A remote operating robot for excavators rests on the driver's seat. Two of these members run fore and aft along the cushion and carry its joystick drives. Distances are from the member's front end, along its axis.
- Its rear end butts square against a beam at 359 mm.
- An inner tube, 17.46 mm across, slides into its front. The tube has side-to-side holes every 20 mm, the first at 13 mm when pushed home.
- Two sliding blocks with 22.8 mm bores ride on it, usually at 133 and 253 mm. They must be settable in 20 mm steps by 8 mm pins from the side.
- The cushion is 14.3 mm below the axis.
- Straps hold the member down at 66 and 321 mm.
- The front block lifts or presses with up to 1,400 N.
- Wet, dusty cab; 40 a year.

Both fits point to a stock tube. 22.2 mm outside with a 2 mm wall slides in the blocks with 0.6 mm of play, and its 18.2 mm bore takes the inner tube with 0.8 mm. I choose 6061-T6, which is light, welds to the beam and needs no coating in a wet cab.

The tube is sawn square to 359 mm and drilled in a jig, with fifteen 8.2 mm holes at a pitch of 20 mm, the first at 13 mm. One pin can then pass through block, rail and inner tube together.

The holes run side to side, so they lie near the neutral axis when the blocks lift or press. Between the straps, 1400 N at 133 mm gives 1400 × 67 × 188 / 255 = 69 N m. On about 574 mm³ at a hole that is 120 MPa, about half the yield strength of 6061-T6.

CAD program (build123d, mm):

```python
"""Rail."""

import math
from build123d import *

X = Vector(1, 0, 0)
LOW = (Align.CENTER, Align.CENTER, Align.MIN)
DRILL_POINT = 140
TUBE, TUBE_WALL = 22.225, 2
BLOCK = 28.575
PIN_HOLE = 8.2
HOLE_PITCH = 20
LEAN = 2
RAIL_FRONT = 44
RAIL_HOLES = [57 + k * HOLE_PITCH for k in range(15)]
BACK_Y = 420
BEAM_W = 34.925
BEAM_Y = BACK_Y + BLOCK / 2 * math.tan(math.radians(LEAN))
RAIL_L = BEAM_Y - BEAM_W / 2 - RAIL_FRONT


def facing(at, along, across=None):
    """A place at a point, with its z along a direction."""
    return Plane(at, x_dir=across, z_dir=along).location


def hole(at, along, d, depth, lead=0, point=False):
    """Cuts a round hole from a face: lead is the chamfer at its mouth, point leaves the drill's cone."""
    r = d / 2
    mouth = [(r + lead, 0), (r, lead)] if lead else [(r, 0)]
    tip = depth + (r / math.tan(math.radians(DRILL_POINT / 2)) if point else 0)
    half = Face(Wire.make_polygon([(a, 0, b) for a, b in [(0, 0), *mouth, (r, depth), (0, tip)]]))
    add(facing(at, along) * Solid.revolve(half, 360, Axis.Z), mode=Mode.SUBTRACT)


def through(at, along, d, length=80):
    """Cuts a round hole both ways from a point."""
    hole(Vector(at) - along * length / 2, along, d, length)


def pipe(d, wall, start, end):
    """Adds a length of round tube along z."""
    with Locations((0, 0, start)):
        Cylinder(d / 2, end - start, align=LOW)
        Cylinder(d / 2 - wall, end - start, align=LOW, mode=Mode.SUBTRACT)


with BuildPart() as rail:
    pipe(TUBE, TUBE_WALL, 0, RAIL_L)
    for y in RAIL_HOLES:
        through((0, 0, y - RAIL_FRONT), X, PIN_HOLE)

result = rail.part
```
